- Round base on which a cone of doner meat stands while it turns and roasts.
- The cone is up to 400 mm across; rated load 95 kg.
- It lies on the flat top of a 55 mm round foot. A 12 mm square bar rises from the foot's centre, and the plate must turn with that bar.
- It must come off the bar sideways, because leftover meat blocks the way over the top.
- A moving column passes 236 mm from the bar's axis.
- Food contact, radiant heat, nightly washing by hand. Between uses it hangs on a wall hook up to 6 mm thick.
- 200 a year.

I cut a flat disc from 4.76 mm 304 stainless by laser. It has no rim or weld to trap meat. At 450 mm across it leaves 25 mm around the largest cone and 11 mm to the passing column.

A slot 12.4 mm wide runs from the centre to the edge. The plate slides onto the bar through it, and the square bar then turns the plate without any fastener. The slot flares over its last 14 mm, so it finds the bar easily.

The slot is also the weak line. With 932 N spread under the largest cone, each half bends about the foot with 466 N × 85 mm = 40 N m. Less the hook's hole, only 211 mm of plate is left across that line, so the average stress is 50 MPa. It is higher close to the foot, which a load test should confirm.

An 8 mm hole opposite the slot takes the hook. The cut edges are broken by 0.2 mm for bare hands, those of the hook's hole too. That break runs only along the plate's two faces, and would leave the two upright corners sharp where the slot's flare meets the rim. The laser therefore rounds these to a radius of 1 mm.

CAD program (CadQuery, mm):

```python
"""Meat plate. Slides onto the spit by its slot and lies on the foot; off the machine it hangs by the hole in its rim."""

import cadquery as cq

P5 = 4.76
EDGE_BREAK = 0.2  # ground on the cut edges of sheet that a hand meets, where the piece is too large to tumble
SPIT = 12
PLATE_D = 450
PLATE_HOLE = 8

half = SPIT / 2 + 0.2
slot = [
    (-half, -half),
    (half, -half),
    (half, PLATE_D / 2 - 14),
    (half + 10, PLATE_D / 2 + 1),
    (-half - 10, PLATE_D / 2 + 1),
    (-half, PLATE_D / 2 - 14),
]

plate = (
    cq.Workplane("XY")
    .circle(PLATE_D / 2)
    .extrude(P5)
    .polyline(slot)
    .close()
    .cutBlind(P5)
    .pushPoints([(0, 15 - PLATE_D / 2)])
    .circle(PLATE_HOLE / 2)
    .cutBlind(P5)
)
plate = plate.edges("|Z").edges(">Y").fillet(1)  # the upright corners where the slot's flare meets the rim
plate = plate.faces("|Z").edges().chamfer(EDGE_BREAK)

result = plate
```
